A level ball screw, 16 mm in diameter, turns a robot's base and pushes or pulls with up to 3.3 kN. Your block holds its thrust bearing, 12 × 32 × 15.9. Datum is the screw's axis on the block's front face, x to the right, y up.

A flat 44 mm cap clamps the bearing with M5 screws at (±16, ±16). A motor plate takes M5 at (33, -13) and (33, 22). The base plate lies at y = -45; its M8 screws come up at x = -10 and 27 and a 6 mm dowel at x = 4, all 12 behind the face.

A rope spool stands upright beside it, its axis at x = -45, 16 behind the face. Two rims of 93 mm diameter fill y = ±24.5 to ±31.5; the spool is 42 mm across between them and 50 beyond. Ropes of 3 mm leave the rims at x = 0, parallel to the screw. Thirty a year.

The spool stands where a plain block would want its foot. If the block kept clear of it altogether, both foot screws would lie to one side of the thrust and the block would twist. So I let the foot reach under the spool's lower rim, through a slot 11 mm high, and the screw pushes between its two M8 threads. The slot and a step at the top also let the ropes pass.

The thrust acts 45 mm above the foot: 3.3 kN × 45 = 150 N m. With the screws 12 mm from the tipping edge, they share 12.5 kN. The nearer one takes about 9 kN, in a foot 12 mm high, which has room for a thread of one and a half diameters.

The block is 24 mm thick, milled from 6061 and anodised. The bearing's seat is 15.7 deep, so the bearing stands 0.2 proud and the cap really clamps it. Behind it, 8.3 mm of shoulder with a 26 mm bore takes the inward thrust.

The model, in CadQuery:

```python
"""Thrust block. Its foot reaches under the spool's rim, so that the screw pushes between its bolts."""

import math
import cadquery as cq


def grid(xs, ys):
    return [(x, y) for x in xs for y in ys]


PITCH = {2: 0.4, 3: 0.5, 4: 0.7, 5: 0.8, 6: 1, 8: 1.25, 10: 1.5, 12: 1.75}
LEAD_IN = 0.5
SLIP = 0.03
BASE_T = 15
DRUM_R = 45
BASE_SCREW_Z = 60
BASE_BLOCK_T = 24
BASE_BLOCK_FEET = (-35, -72)
BASE_BLOCK_DOWEL = -49
CAP_HOLES = grid((-16, 16), (-16, 16))
THRUST_BEARING, THRUST_PROUD = (12, 32, 15.9), 0.2  # bearing 3201 stands proud of its seat, so that the cap clamps it
THRUST_SEAT = THRUST_BEARING[2] - THRUST_PROUD
PLATE_HOLES = {"base": [(33, -13), (33, 22)], "shoulder": [(30, 30), (30, -28), (-30, -28)], "elbow": [(31, 20), (30, -31), (-27, -27)]}  # for the motor plates' screws; this block has the base's
PIN_D = 6
CENTRE = [(0, 0)]


def band(circles):
    """The closed wire of an outline."""
    runs = []
    for (ax, ay, ra), (bx, by, rb) in zip(circles, circles[1:] + circles[:1]):
        length = math.hypot(bx - ax, by - ay)
        way = math.atan2(by - ay, bx - ax) + math.asin((ra - rb) / length)
        out = (math.sin(way), -math.cos(way))
        runs.append(((ax + out[0] * ra, ay + out[1] * ra), (bx + out[0] * rb, by + out[1] * rb)))
    outline = cq.Workplane("XY").moveTo(*runs[0][0])
    for (_, end), (onward, _) in zip(runs, runs[1:] + runs[:1]):
        outline = outline.lineTo(*end)
        if math.dist(end, onward) > 1e-6:
            outline = outline.tangentArcPoint(onward, relative=False)
    return outline.close()


def tapped(body, points, size, depth):
    """Blind threads, drilled three pitches deeper."""
    drill = round(size - PITCH[size], 1)
    drilled = depth + 3 * PITCH[size]
    tool = (
        cq.Workplane("XZ")
        .polyline([
            (0, 0),
            (size / 2, 0),
            (size / 2, -depth),
            (drill / 2, -depth),
            (drill / 2, -drilled),
            (0, -drilled - 0.3 * drill),
        ])
        .close()
        .revolve(360, (0, 0, 0), (0, 1, 0))
        .val()
    )
    return body.pushPoints(points).cutEach(lambda loc: tool.moved(loc), True)


SCREW_H = BASE_SCREW_Z - BASE_T  # height of the screw's axis above the base plate; x points right and y up, seen from the front


def foot(y):
    return [(-DRUM_R - y, 0)]


block = (
    band([(-18, -SCREW_H, 0), (41, -SCREW_H, 0), (37, 26, 4), (20, 26, 4), (8, 28, -6), (-18, 18, 4), (-18, -18, 4), (8, -27.5, -5.5), (-18, -33, 0)])
    .extrude(-BASE_BLOCK_T)
    .pushPoints(CENTRE)
    .hole(26, BASE_BLOCK_T)
    .pushPoints(CENTRE)
    .cskHole(THRUST_BEARING[1], THRUST_BEARING[1] + 2 * LEAD_IN, 90, THRUST_SEAT)
)
block = tapped(block, PLATE_HOLES["base"] + CAP_HOLES, 5, 11.5)

underside = cq.Workplane("XZ", origin=(0, -SCREW_H, -BASE_BLOCK_T / 2))
block = block.copyWorkplane(underside).pushPoints(foot(BASE_BLOCK_FEET[0])).hole(8, 13)
block = tapped(block, foot(BASE_BLOCK_FEET[1]), 8, 21)
block = block.pushPoints(foot(BASE_BLOCK_DOWEL)).hole(PIN_D + SLIP, 13)

result = block
```
